Each end of an aluminium gantry beam lies across a flat aluminium truck plate. This part goes between them.

- The beam is 40 mm wide. It touches down along a 10 mm steel rod 7.5 mm behind its front face, and on a flat sole from 18.5 mm back to its rear face.
- At one end the beam creeps 1.35 mm each way along its length as the temperature changes, and must not seize or score.
- Load: up to 320 N.
- A bracket 120 mm long stands against the beam's rear face. At the end that creeps, a 1 mm acetal liner lies between the two.
- The plate in front of the beam is free for 20 mm and can be tapped.
- The beam may stand at most 2 mm above the plate.
- Dusty workshop, 0 to 40 °C, no lubrication. 600 a year.

Slow, dry sliding under a light load suits acetal. A flat 1 mm sheet is enough, and laser cutting needs no tool.

The pad is 110 x 55 mm. Its rear edge stops 1 mm short of the beam's rear face, so the bracket or its liner still meets the beam and not the pad. About 20.5 mm of its width lies under the flat sole. If the sole takes all the load, the pressure is 320 / (110 x 20.5) = 0.14 MPa. The rod is the harder case, since it bears on a line. With all the load on it, and 3150 MPa for the stiffness of acetal against steel, the peak is √(320 / 110 x 3150 / (π x 5)) = 24 MPa. Acetal yields at about 65 MPa, so it holds, and the rod slides along its own track.

The pad reaches 16 mm out in front of the beam. Two 4.5 mm holes for M4 screws sit there, 80 mm apart and 8 mm ahead of the beam's face. A 7.6 mm screw head then clears the beam by 4.2 mm, and no head lies under the sliding surface. The corners are rounded to 3 mm.

CAD program (CadQuery, mm):

```python
"""Beam pad. The beam's ends lie on these.

The beam's front face is at y = 110, and the top of the truck plate at z = 0.
"""

import cadquery as cq

CLEAR = {3: 3.4, 4: 4.5, 5: 5.5, 6: 6.6, 8: 9}
BEAM_Y = 110
BEAM_W = 40
BEAM_BACK = BEAM_Y + BEAM_W
GLIDE_T, GLIDE_L, GLIDE_FRONT, GLIDE_SCREWS = 1, 110, 94, [(-40, 102), (40, 102)]

sole = (
    cq.Workplane("XY")
    .center(0, (GLIDE_FRONT + BEAM_BACK - 1) / 2)
    .rect(GLIDE_L, BEAM_BACK - 1 - GLIDE_FRONT)
    .extrude(GLIDE_T)
    .edges("|Z")
    .fillet(3)
)
screws = cq.Workplane("XY").pushPoints(GLIDE_SCREWS).circle(CLEAR[4] / 2).extrude(GLIDE_T)

result = sole.cut(screws)
```
